A sheet case round a crank stands on a steel shelf and needs a floor that carries its walls and lid, about 8 kg with a belt guard hung on them. From the vertical crank axis at the shelf's top, the 2 mm walls form a box 312 mm wide and 324 mm deep outside, its corners cut off by 45 mm and its middle 60 mm behind the axis; the shelf reaches 117 mm to front and rear, 93 mm to the right and past the case on the left, and the crank's bearing housing is bolted to it with a 130 mm flange round the axis. A 6 mm switch cable leaves the case downward, and 150 floors are wanted a year.

The floor is flat 2 mm DC01, laser cut. Its 308 x 320 mm outline fits inside the walls, so they are welded round its edge, and its 2 mm corner radii follow the inside of their bends. The upright walls stiffen it where it reaches past the shelf, by 103 mm at the rear.

A 134 mm hole leaves 2 mm round the bearing flange. The housing then sits directly on the shelf; on a coated sheet the crank could tilt as the coating settled.

Four 6.6 mm holes for M6 screws stand on an 80 x 170 mm rectangle round the crank axis, outside the flange and over the shelf. The cable's 16 mm hole, for a rubber grommet, is 198 mm behind the axis. That is 81 mm past the shelf's rear edge, so the cable drops clear of it.

The model, in OpenSCAD:

```openscad
// Case floor. The origin is the middle of the case at the shelf's top, 60 behind the crank axis; x points right and y to the rear.

$fn = 192;

CLEAR = 6.6;  // M6
HOUSING_FLANGE = 130;
FLOOR_SCREWS = [for (x = [-40, 40], y = [-85, 85]) [x, y]];
CASE = [312, 324];
CASE_CORNER = 45;
SHEET = 2;
CASE_SET_BACK = 60;  // from the crank axis back to the middle of the case
CASE_GROMMET = [70, 138];

eps = 0.01;

module drill(d, points, depth) {
    for (p = points)
        translate([p[0], p[1], -eps])
            cylinder(d = d, h = depth + 2 * eps);
}

module octagon(width, depth, corner) {
    a = width / 2;
    b = depth / 2;
    polygon([
        [-a, corner - b], [corner - a, -b], [a - corner, -b], [a, corner - b],
        [a, b - corner], [a - corner, b], [corner - a, b], [-a, b - corner]
    ]);
}

difference() {
    linear_extrude(SHEET)
        offset(r = SHEET) offset(delta = -SHEET)
            octagon(CASE[0] - 2 * SHEET, CASE[1] - 2 * SHEET, CASE_CORNER - SHEET * (2 - sqrt(2)));

    translate([0, -CASE_SET_BACK, 0]) {
        drill(HOUSING_FLANGE + 4, [[0, 0]], SHEET);
        drill(CLEAR, FLOOR_SCREWS, SHEET);
    }
    drill(16, [CASE_GROMMET], SHEET);
}
```
